Two of these conductors, one turned over, lead 60 A into and out of a meter's measuring resistor, so 400,000 are needed yearly. The resistor is a manganin strip 10 mm wide and 2 mm thick; its end face, 7 mm from the meter's middle, is welded to this part. At 31.6 mm from the middle a clamp screw presses on the part, inside a steel cage 8.4 mm wide. Between 24.3 and 25.5 mm it passes a plastic wall through a slot 8.4 mm wide, which also has to locate it lengthwise. A thin sense lead must be soldered on close to the weld, and on one of the two a supply lead as well. The other pole's nearest edge is 14 mm from this part's centreline, and 5.5 mm of air must remain. A fault may bring 1.8 kA for half a cycle.

A copper section of 10 x 2 mm matches the resistor's for a full butt weld and carries 3 A/mm². A close die blanks the bar with a square edge for that weld, from 2 mm strip wider than the 12 mm that it measures across its tag; the outer end is tinned afterwards.

For the slot and the cage the bar narrows to a tongue 8 mm wide, at 3.75 A/mm². The shoulders stand 24 mm from the middle, 0.3 mm short of the wall, and locate the pole. The tongue runs to 35 mm, so it passes right under the screw.

Two 1.6 mm holes lie along one edge, where a tag widens the bar by 2 mm; the leads are hooked through them before soldering. The sense hole is 3.2 mm from the weld, because copper inside the measured length drifts with temperature. The tag still leaves 7 mm to the other pole. One shape with both holes serves at both ends when turned over.

The model, in OpenSCAD:

```openscad
// Live bar.

$fn = 96;

POLE_X = 10.5;
BAR_W = 10;
BAR_T = 2;
BAR_R = 0.4;
BAR_SHOULDER = 24;
TONGUE_W = 8;
BAR_END = 35;
SHUNT_L = 14;
// each lead is hooked through its own hole, then soldered
TAG_W = 5.4;
TAG_L = 2;
TAG_HOLE = 1.6;
TAG_X = 6.3;
SENSE_TAG_Y = 10.2;
LIVE_TAG_Y = 14.9;

// Rounds every corner of a profile, inner ones first, then outer ones.
module fillet_corners(r) {
    offset(r = r) offset(delta = -r)
        offset(r = -r) offset(delta = r)
            children();
}

// The outline of a pole: a tongue at each end, shoulders between the case's
// inner walls, and a pierced solder tag on one side.
module bar(way, holes) {
    first = holes[0];
    last = holes[len(holes) - 1];
    difference() {
        fillet_corners(BAR_R) {
            square([TONGUE_W, 2 * BAR_END], center = true);
            square([BAR_W, 2 * BAR_SHOULDER], center = true);
            translate([way * BAR_W / 2, (first + last) / 2])
                square([2 * TAG_L, last - first + TAG_W], center = true);
        }
        for (y = holes)
            translate([way * (POLE_X - TAG_X), y])
                circle(d = TAG_HOLE);
    }
}

// The bar starts at the end of the shunt.
linear_extrude(height = BAR_T)
    intersection() {
        bar(1, [SENSE_TAG_Y, LIVE_TAG_Y]);
        translate([-BAR_W, SHUNT_L / 2])
            square([2 * BAR_W, BAR_END]);
    }
```
